A parallel gripper moves two jaws from one pinion. This part joins a jaw to that pinion. Origin: x = 0 at the finger's inner face, 0.3 mm behind the face of its pads, y = 0 on the pinion's axis, z = 0 at the jaw bracket's underside, up positive.

- Pinion: steel, module 1, 16 teeth, 20°, profile shift +0.3, 7 mm wide, from z −8.5 to −1.5. Along x it stands between −0.3 (closed) and −48.5 (open).
- Bracket: ends at x 31. It has M3 threads at x 10.5 and 20.5, and 3 mm dowels at x 4 and 27 that stand out 4 mm, all at y 14.6.
- A fixed frame lies at z −8.5, and a guard at y 19.4.
- Force: 75 N each way.
- Light play in the mesh, no jamming. Unlubricated, indoors.
- 600 a year.

The pinion's shift puts the pitch line at y 8.3, so the tooth tips are at 7.3 and the back at 19, 0.4 mm from the guard. The bar is 8 mm thick. It meshes with 6.5 mm of the pinion's 7 mm and clears the frame by 0.5 mm.

It is 86 mm long and ends flush with the bracket. Twenty tooth gaps run from x −52.6 to 7, enough for the mesh at both ends of the travel. Each is 0.1 mm wider than half the pitch, for play.

A tooth sees about 75 / (6.5 × 1 × 0.4) = 29 MPa. Strength would allow a softer alloy, but dry running on steel wears it. I take 7075, which is harder; its wear is still to be tested.

A dowel hole and a slot hold the bar parallel to the travel. Two M3 heads sink 3.3 mm into the underside. The bar is milled first, then the teeth are cut.

The part in build123d (millimetres):

```python
"""Rack. x and y are the brief's; the bracket's underside, the brief's z = 0, lies at z = 122 here."""

from math import pi, radians, tan
from build123d import *

CLEAR = {2: 2.4, 3: 3.4, 4: 4.5}
COUNTERBORE = {3: 6, 4: 7.5}
SMALL_LEAD_IN = 0.3
DOWEL_PLAY = 0.02
SLOT_PLAY, SLOT_RUN = 0.05, 1  # two dowels enter a hole and a slot, so that no error of pitch binds them; the screws beside them have flat seats
MODULE = 1
TEETH = 16
SHIFT = 0.3
BACKLASH = 0.1
RACK_Z, RACK_W, RACK_L, RACK_PLAIN = 114, 8, 86, 22
PITCH_LINE = MODULE * (TEETH / 2 + SHIFT)
JAW_W = 31
JAW_H = 38
RACK_Y = 14.6
RACK_SCREWS, RACK_PINS = [(10.5, RACK_Y), (20.5, RACK_Y)], [(4, RACK_Y), (27, RACK_Y)]
HANGING = (Align.CENTER, Align.CENTER, Align.MAX)
OVER = Rot(180, 0, 0)


def top(points, z):
    """Places on a face that looks up."""
    return [Pos(x, y, z) for x, y in points]


def under(points, z):
    """Places on a face that looks down."""
    return [Pos(x, y, z) * OVER for x, y in points]


def hole(places, d, depth):
    with Locations(*places):
        Cylinder(d / 2, depth, align=HANGING, mode=Mode.SUBTRACT)


def counterbored(places, m, depth, sink):
    hole(places, CLEAR[m], depth)
    hole(places, COUNTERBORE[m], sink)


def seats(places, d, depth, lead=SMALL_LEAD_IN):
    """Round seats with a lead-in."""
    hole(places, d, depth)
    with Locations(*places):
        Cone(d / 2, d / 2 + lead, lead, align=HANGING, mode=Mode.SUBTRACT)


def block(x, y, z, mode=Mode.ADD):
    """A box between two values on each axis; one number is a width about zero."""
    spans = [s if isinstance(s, tuple) else (-s / 2, s / 2) for s in (x, y, z)]
    with Locations(tuple(sum(s) / 2 for s in spans)):
        Box(*(abs(b - a) for a, b in spans), mode=mode)


def dowel_holes(places, d, depth, play=DOWEL_PLAY):
    """Holes that slip over dowels, which enter at these places."""
    seats(places, d + play, depth)


def reamed(places, d, depth, play=0.0):
    """A blind dowel hole, with its drilled hole running on."""
    dowel_holes(places, d, depth, play)
    hole(places, d - 0.2, depth + 0.6)


def dowel_slots(places, d, depth):
    """Slots along the places' X, with a lead-in: they hold a dowel across them only."""
    for place in places:
        with BuildSketch(Plane(place), mode=Mode.PRIVATE) as slot:
            SlotCenterToCenter(SLOT_RUN, d + SLOT_PLAY)
        extrude(slot.sketch, amount=-depth, mode=Mode.SUBTRACT)
        with BuildSketch(Plane(place), mode=Mode.PRIVATE) as mouth:
            SlotCenterToCenter(SLOT_RUN, d + SLOT_PLAY + 2 * SMALL_LEAD_IN)
        extrude(mouth.sketch, amount=-SMALL_LEAD_IN, taper=45, mode=Mode.SUBTRACT)


def hole_and_slot(places, d, depth):
    """For two dowels that stand in a row along X."""
    reamed(places[:1], d, depth, DOWEL_PLAY)
    dowel_slots(places[1:], d, depth)


PRESSURE = radians(20)
RACK_STEP = pi * MODULE
RACK_GAPS = [JAW_W - RACK_L + (k + 0.75) * RACK_STEP for k in range(int((RACK_L - RACK_PLAIN) / RACK_STEP))]


def make_rack_blank():
    with BuildPart() as bar:
        block((JAW_W - RACK_L, JAW_W), (PITCH_LINE - MODULE, JAW_H / 2), (RACK_Z, RACK_Z + RACK_W))
        counterbored(under(RACK_SCREWS, RACK_Z), 3, RACK_W, 3.3)
        hole_and_slot(top(RACK_PINS, RACK_Z + RACK_W), 3, 4.5)
    return bar.part


tip, root = PITCH_LINE - MODULE, PITCH_LINE + 1.25 * MODULE
gap = lambda y: RACK_STEP / 4 + BACKLASH / 2 + (PITCH_LINE - y) * tan(PRESSURE)
with BuildPart() as rack:
    add(make_rack_blank())
    with BuildSketch(Plane.XY.offset(RACK_Z)):
        with Locations(*[(x, 0) for x in RACK_GAPS]):
            Polygon((-gap(tip), tip), (gap(tip), tip), (gap(root), root), (-gap(root), root), align=None)
    extrude(amount=RACK_W, mode=Mode.SUBTRACT)

result = rack.part
```
